- A water-filled syringe swings a toy arm's turntable. This part anchors the syringe's nozzle end to the base and lets it yaw.
- Datum: the top of the base, directly under the nozzle.
- The nozzle's axis is level, 24 mm up. The nozzle is 9 mm long and tapers from 4.5 mm at the barrel to 4.0 mm at its tip; the barrel is 14.2 mm across. A tube must still push onto it from behind.
- The syringe yaws up to 5.6° to either side of its middle direction.
- A foot of 3 mm sheet, tenoned into the base, stands upright along that middle direction. It is a half-disc of 16 mm radius, with a 3.2 mm slot open at the top, from 8 to 16 mm up.
- Push: 20 N from the barrel's end. Pull: up to 12 N through the tube's end.
- 20,000 a year; glued by hand.

The slotted foot asks for a second flat sheet across it, so this is a 3 mm plywood plate, routed in one set-up. A 3.2 mm slot runs up 8 mm from its lower edge and halves over the foot. Small reliefs in the slot's inside corners let it seat fully, and 0.5 mm chamfers lead it in.

The hole is 5 mm. Through 3 mm of wood that leaves the nozzle about 9° of yaw each way, more than the 5.6° needed, while the barrel's end is far too wide to pass and takes the push. The thin plate leaves about 6 mm of nozzle for the tube.

The foot backs the plate up to 16 mm, so the push bends only the last 8 mm: 160 N·mm on a section 15 × 3 mm is 7 N/mm². The plate widens to 22 mm at the base for a steadier stand. Its round top leaves 5 mm of wood about the hole.

The part in CadQuery (millimetres):

```python
"""Bracket, drawn lying flat: the origin is the middle of its lower edge, y is the height above the base, and z runs through the plate's thickness."""

import math

import cadquery as cq

PLY = 3  # routed, as the shop has no die for plywood
GLUE_LINE = 0.1
SLOT = PLY + 2 * GLUE_LINE  # takes sheet of 3.0 to 3.2
LEAD_IN = 0.5
RELIEF_R, RELIEF_OFFSET = 0.8, 0.7  # the router's relief in each inside corner
BRACKET_HOLE = 5
BASE_T = 9
BRACKET_W, BRACKET_FOOT_R = 15, 16
BRACKET_SKIRT_W, BRACKET_SKIRT_H = 22, 16
SWIVEL_Z = 33

height, neck, skirt = SWIVEL_Z - BASE_T, BRACKET_W / 2, BRACKET_SKIRT_W / 2
slot_top = BRACKET_FOOT_R / 2

# The skirt's arcs leave the lower edge upright
flare = skirt - neck
skirt_r = (flare**2 + BRACKET_SKIRT_H**2) / (2 * flare)
half_angle = math.asin(BRACKET_SKIRT_H / skirt_r) / 2
mid_x = skirt - skirt_r * (1 - math.cos(half_angle))
mid_y = skirt_r * math.sin(half_angle)

relief = RELIEF_OFFSET / math.sqrt(2)
relief_x, relief_y = SLOT / 2 - relief, slot_top - relief

bracket = (
    cq.Workplane("XY")
    .moveTo(SLOT / 2, 0)
    .lineTo(skirt, 0)
    .threePointArc((mid_x, mid_y), (neck, BRACKET_SKIRT_H))
    .lineTo(neck, height)
    .threePointArc((0, height + neck), (-neck, height))
    .lineTo(-neck, BRACKET_SKIRT_H)
    .threePointArc((-mid_x, mid_y), (-skirt, 0))
    .lineTo(-SLOT / 2, 0)
    .lineTo(-SLOT / 2, slot_top)
    .lineTo(SLOT / 2, slot_top)
    .close()
    .extrude(PLY)
)

# A lead-in on each square outside corner, and a relief in each inside one, so that tabs enter and seat
bracket = bracket.edges("|Z").edges("<Y").chamfer(LEAD_IN)
bracket = (
    bracket.faces(">Z")
    .workplane(origin=(0, 0, 0))
    .pushPoints([(-relief_x, relief_y), (relief_x, relief_y)])
    .hole(2 * RELIEF_R)
)

bracket = (
    bracket.faces(">Z")
    .workplane(origin=(0, 0, 0))
    .pushPoints([(0, height)])
    .hole(BRACKET_HOLE)
)

result = bracket
```
